To balance a small drone, its battery sled can be fixed at four places along a plywood tray. A long M4 thumb screw comes down through sled and tray; this part gives it a thread at each place.

Requirements:
- Four screw positions on one line, 0, 10, 20 and 30 mm aft of the first.
- The tray is 2 mm thick, with a 4.5 mm hole at each position. The screw reaches 5.5 mm below its underside.
- Free room under the tray: 12 mm deep, from 30 mm ahead of the first position to 37 mm behind it.
- Battery and sled weigh 1.0 kg. In a 10 g landing the screw may pull upward with 50 N.
- The thread must survive a battery change on every flight.
- 400 a year.

Daily use calls for metal threads, so the rail carries four M4 heat-set inserts, 5 mm across and 6 mm long. The body only spaces them and gives a face to glue. I sinter it in PA12, which takes melted-in inserts and needs no mould.

The rail goes under the tray. There the screw's 50 N pulls it against the plywood and closes the glue joint. The inserts are wider than the tray's 4.5 mm holes, so they cannot be drawn up through them either.

It is a bar 10 mm wide and 40 mm long with round ends. That leaves 2.7 mm of nylon beside each 4.6 mm hole and 5.4 mm between neighbours. The depth of 6 mm equals the insert's length, and covers the 5.5 mm that the screw reaches. The holes stand upright in the build, so they come out round. They are 0.4 mm narrower than the inserts, so the knurls melt 0.2 mm into the nylon all round. In 5 mm holes, as wide as the inserts, the knurls would have no nylon to melt into: the screw could push them out or turn them.

CAD program (CadQuery, mm):

```python
"""Trim rail. Under the tray: a thread for each place of the sled.

y runs aft, with the first place at y = -22; z = 0 is the tray's underside, and the rail hangs below it.
"""

import cadquery as cq

BATTERY_Y = -130
SLED_POST = (108, 9)
TRIM = (0, 10, 20, 30)
TRIM_INSERT = (5, 6)
MELT = 0.4  # the holes are so much narrower than the inserts, whose knurls melt in
TRIM_YS = [BATTERY_Y + SLED_POST[0] + step for step in TRIM]

d, high = TRIM_INSERT
rail = (
    cq.Workplane("XY")
    .pushPoints([(0, (TRIM_YS[0] + TRIM_YS[-1]) / 2)])
    .slot2D(TRIM_YS[-1] - TRIM_YS[0] + 2 * d, 2 * d, 90)
    .pushPoints([(0, y) for y in TRIM_YS])
    .circle((d - MELT) / 2)
    .extrude(-high)
)

result = rail
```
